In a spinning range scanner, a laser and a line camera must keep their aim relative to each other. Take the turning axis and the tops of two mounting posts as datum, with y to the rear. The posts stand at x = ±12, y = −10, with screws of 2.2. Both devices look forward, with their axes 8.5 above the posts at x = −25 (laser) and +25 (camera). The laser is a barrel 8 across, from y = −15 to 3. The camera's barrel is 10 across, from −15 to 2, with a square back 13 wide and 10.6 high, from 2 to 5. Both are bonded. Wires rise along the turning axis, a circuit board fills x = ±19 behind y = 3, and the hood's inner radius is 36.5. It turns at 300 rpm and measures to 5 m. Output: 80,000 a year.

At 5 m the two devices see the same spot under 50 / 5,000 = 10 mrad, so half a milliradian of twist costs 5% of the range. That rules out separate holders. One plate carries both, in PBT with 30% glass, which is stiff and, unlike nylon, hardly swells with moisture.

The plate is 2 mm thick, with a rib 4 mm high between the two devices against bending. Each barrel lies in two half-round saddles, about 12 mm apart, which fix its direction before the adhesive sets. The saddles are open at the top, so the devices are laid in from above. A stop behind each one sets its depth. The camera could still roll about its barrel, so its square back stands on two small pads that keep its line level. A notch in the rear edge lets the wires through.

The model, in CadQuery:

```python
"""Optics frame. Holds laser and camera rigidly, a baseline apart. Each lies against a stop, and the camera's square back stands on two pads, which keep its line level.
The turning axis is x = y = 0, and the tops of the mounting posts lie at z = 83, not at 0."""

import math
import cadquery as cq

SIDES = (1, -1)
THIN = 2
RIB = 1.8
DRAFT = 0.6
PLAY = 0.3
SMALL_CLEAR = 2.4
OPTICS_Z = 91.5
BASELINE = 50
LASER_D = 8
LENS_D = 10
FRAME_SCREWS = [(s * 12, -10) for s in SIDES]
SHELF_Z = 83


def pad(x0, x1, y0, y1, root, tip):
    return (
        cq.Workplane("XY", origin=((x0 + x1) / 2, (y0 + y1) / 2, root))
        .rect(abs(x1 - x0), abs(y1 - y0))
        .extrude(tip - root)
    )


def rib(x0, x1, y0, y1, root, tip):
    """A rib or boss that is true to size at its tip."""
    spread = 2 * (tip - root) * math.tan(math.radians(DRAFT))
    return (
        cq.Workplane("XY", origin=((x0 + x1) / 2, (y0 + y1) / 2, root))
        .rect(x1 - x0 + spread, y1 - y0 + spread)
        .extrude(tip - root, taper=DRAFT)
    )


CAMERA_BACK = (13, 10.6, 2, 5)
LASER_BACK = 3

top, (_, height, face, back) = SHELF_Z + THIN, CAMERA_BACK

notch = pad(-3.5, 3.5, -2.5, 5, SHELF_Z, top).edges("|Z").fillet(1.5)
frame = pad(-32.3, 32.3, -14.5, face, SHELF_Z, top).edges("|Z").fillet(2).cut(notch)
frame = frame.union(rib(-BASELINE / 2 + 4.5, BASELINE / 2 - 5.5, -6.2, -4.6, top, top + 4))

for x, size, rear in ((-BASELINE / 2, LASER_D, LASER_BACK), (BASELINE / 2, LENS_D, back)):
    frame = frame.union(pad(x - 5.5, x + 5.5, 0, rear + RIB, SHELF_Z, top))
    width = size + 3.2
    for y in (-11.5, face - 1.2):
        frame = frame.union(
            rib(x - width / 2, x + width / 2, y - THIN / 2, y + THIN / 2, top, OPTICS_Z - 0.5)
        )
    frame = frame.cut(
        cq.Workplane("XZ", origin=(x, face, OPTICS_Z)).circle((size + 0.06) / 2).extrude(face + 14)
    )
    frame = frame.union(rib(x - 4, x + 4, rear + 0.05, rear + RIB - 0.1, top, OPTICS_Z - 2.5))

for s in SIDES:
    frame = frame.union(
        pad(
            BASELINE / 2 + s * 4.2, BASELINE / 2 + s * 5.5,
            face + PLAY, back - PLAY,
            top, OPTICS_Z - height / 2,
        )
    )

frame = frame.cut(
    cq.Workplane("XY", origin=(0, 0, SHELF_Z))
    .pushPoints(FRAME_SCREWS)
    .circle(SMALL_CLEAR / 2)
    .extrude(THIN)
)

result = frame
```
